- A see-through cover over the brew unit of a capsule coffee machine. Guests drop capsules in through it.
- Datum: the lid it stands on; x to the rear, from the machine's own zero.
- It covers x = -150 to 24. A separate plate closes the rear end.
- Brew unit: its foot is 68 mm wide, its nose 64 mm wide and 59 mm high. The nose sticks out in front, so the hood must slide on over it from there.
- Capsule slot: 36 (x) x 41 mm, at x = -96.
- Lever: its lug, 16 mm wide, rises at x = -14 to 6. Its arm passes forward 66.5 mm above the lid, over the capsule slot. To let a capsule in, the lever lifts 80 degrees, and its lug swings back as far as x = 22.
- Fixing points: M4 threads at x = -128, 7.5 mm up, facing outward 36 mm from the middle.
- 20 a year.

Three sides of a box can be bent from one clear sheet. The hood is 4 mm acrylic, laser-cut flat and bent hot over a form, with 16 mm outside corners.

It is 80 mm wide, so 72 mm inside, which leaves 2 mm beside the foot. At 65 mm high it clears the nose by 2 mm and the lever's arm by 1.5 mm.

The capsule mouth is 40 x 43 mm, slightly larger than the slot, so a capsule can't catch on its edge. It ends 2.5 mm short of where the bends begin, as a hole in a bend would distort.

The lever's slot is 22 mm wide and open at the rear. With a closed slot the hood couldn't slide on with the lever in place. The slot also gives the lug room to swing back as the lever lifts.

A 5.5 mm hole in each side takes an M4 screw and leaves play for the bend's tolerance.

The model, in CadQuery:

```python
"""Hood."""

import cadquery as cq

CLEAR = {3: 3.4, 4: 4.5, 5: 5.5, 6: 6.6, 8: 9}  # ISO 273 medium
CLEAT_W = 15
CASE_X = (-150, 58)
CASE_H = 166
CASE_T = 4
LID_T = 15
LID_TOP = CASE_H + LID_T
HOOD_END, HOOD_W, HOOD_TOP, HOOD_R = 24, 80, 246, 16
LEVER_AT = (-2, 230)
CAPSULE_MOUTH = (40, 43)
CHUTE_X = -96
HOOD_SCREW_X = -128


def arch(width, height, r):
    """A solid as long as the hood, standing on z = 0, with its two upper long edges rounded."""
    return (
        cq.Workplane("XY", origin=(CASE_X[0], 0, 0))
        .box(HOOD_END - CASE_X[0], width, height, centered=(False, True, False))
        .edges("|X and >Z")
        .fillet(r)
    )


def pocket(x, y, z, r):
    """A cutter between two x and two z, y wide and centred. r rounds its upright edges."""
    return (
        cq.Workplane("XY", origin=(x[0], 0, z[0]))
        .box(x[1] - x[0], y, z[1] - z[0], centered=(False, True, False))
        .edges("|Z")
        .fillet(r)
    )


height = HOOD_TOP - LID_TOP
z = height - CASE_T / 2
through = (z - CASE_T, z + CASE_T)
mouth_x = (CHUTE_X - CAPSULE_MOUTH[0] / 2, CHUTE_X + CAPSULE_MOUTH[0] / 2)

hood = arch(HOOD_W, height, HOOD_R).cut(
    arch(HOOD_W - 2 * CASE_T, height - CASE_T, HOOD_R - CASE_T)
)
hood = hood.cut(pocket(mouth_x, CAPSULE_MOUTH[1], through, 4))  # capsule mouth under the lever
hood = hood.cut(pocket((LEVER_AT[0] - 18, HOOD_END + 10), 22, through, 4))  # the lever's lug

screws = (
    cq.Workplane("XZ")
    .moveTo(HOOD_SCREW_X, CLEAT_W / 2)
    .circle(CLEAR[5] / 2)
    .extrude(HOOD_W, both=True)
)
hood = hood.cut(screws)

result = hood
```
